Two of these hang at the rear of an aircraft's under-rails (200 a year), each holding a firework casing 14 to 17.5 mm across and up to 95 mm long, put in from below and clamped by hand with an M3 × 12 thumb screw that has a 16 mm knob. With the datum on the holder's axis at the slot's roof and y along its way in, the rail has a T-slot 33.6 mm wide and 3.3 mm high over a 28.6 mm throat, both closed at y = 14 to stop the head, its underside lies at z = -5.4, and an M3 thread for a lock screw, driven from below, stands at (11.5, 19.5). The knob must face +y, where the next holder's axis is 54 mm away, a lead leaves upward on the axis into a groove in the slot's roof, 5 mm wide, 2.4 mm high and open at the rail's end, the ground is 137 mm below the datum with 20 mm to stay free, and the casing weighs 63 g and sees 3 g.

At 3 g the casing weighs under 2 N, so fit and access shape this part more than strength. PA12 in a flame-retardant grade is printed upright, with head, tube, tab and boss in one piece.

The bore is 17.8 mm, which gives the thickest casing 0.3 mm, and it is 109 mm deep. With a 1.1 mm wall the tube is 20 mm across. At 112 mm long it ends 25 mm above the ground. A 95 mm casing lacks 70 mm of room there, and its lead can hardly be threaded from below round into the rail's groove, so each holder must be loaded off the aircraft: the lead is drawn up through the head, the casing clamped, and all slid into the rail together before the lock screw is driven.

The head is 33 mm wide and 3 mm thick, so it slides in with 0.3 mm of height to spare, and the lock screw then pulls it up to the roof by a 3 mm tab. The tab's screw lies 11.5 mm off the axis, so its 5.7 mm head passes the knob.

The thumb screw's boss ends 15 mm from the axis. The screw's tip can therefore come within 3 mm of it, and a 14 mm casing is clamped with 2.1 mm of travel left. The screw runs in a brass M3 × 5 insert, melted into the boss's 4 mm hole from outside. A 5 mm hole in the head passes the lead.

The part in CadQuery (millimetres):

```python
"""Red holder. A rear holder: its knob is on the side of its tab."""

import cadquery as cq

M3_CLEAR = 3.4
BOSS_D = 8
LEAD_IN = 0.4
LEAD_HOLE = 5
RAIL_H = 11.5
TEE_W, TEE_T, TEE_TOP = 33, 3, 6.1  # a holder slides in on the lips with play at head and tab; its lock screw then draws it up to the slot's roof
RED_D = 20
RED_WALL = 1.1
RED_L = 112
RED_HEAD = 28
RED_NECK = 5.5
RED_FLARE = 15
LOCK_X, LOCK_Y, LOCK_W, LOCK_T = 11.5, 19.5, 8, 3  # a screw from below holds each holder by its tab
THUMB_Z = -19
THUMB_BOSS = 15
RED_BORE = RED_D - 2 * RED_WALL

LOCK = cq.Workplane("XY", origin=(0, 0, TEE_TOP - RAIL_H))
thumb = cq.Workplane("XZ", origin=(0, THUMB_BOSS, THUMB_Z))

head = cq.Sketch().rect(RED_HEAD, RED_HEAD).vertices().fillet(1).reset()
foot = cq.Sketch().rect(RED_D - 0.6, RED_D - 0.6).vertices().fillet(RED_D / 2 - 0.6).reset()

tee = cq.Workplane("XY").rect(TEE_W, RED_HEAD).extrude(-TEE_T).edges("|Z").chamfer(1)
neck = cq.Workplane("XY").workplane(offset=-RED_NECK).placeSketch(head).extrude(RED_NECK)
flare = (
    cq.Workplane("XY")
    .workplane(offset=-RED_NECK - RED_FLARE)
    .placeSketch(foot, head.moved(cq.Location(cq.Vector(0, 0, RED_FLARE))))
    .loft()
)
tube = cq.Workplane("XY").circle(RED_D / 2).extrude(-RED_L)
# tab of the lock screw
tab = (
    LOCK.center(LOCK_X, LOCK_Y - LOCK_W / 2 - 1)
    .slot2D(2 * LOCK_W + 2, LOCK_W, 90)
    .extrude(-LOCK_T)
)
boss = thumb.circle(BOSS_D / 2).extrude(THUMB_BOSS)

holder = tee.union(neck).union(flare).union(tube).union(tab).union(boss)

holder = holder.cut(
    cq.Workplane("XY", origin=(0, 0, -RED_L)).circle(RED_BORE / 2).extrude(RED_L - TEE_T)
)
# The lead-in of the bore.
holder = holder.faces("<Z").edges(cq.selectors.RadiusNthSelector(0)).chamfer(LEAD_IN)

holder = (
    holder.cut(cq.Workplane("XY").circle(LEAD_HOLE / 2).extrude(-TEE_T))
    .cut(LOCK.center(LOCK_X, LOCK_Y).circle(M3_CLEAR / 2).extrude(-LOCK_T))
    .cut(thumb.circle(4 / 2).extrude(THUMB_BOSS))
)

result = holder
```
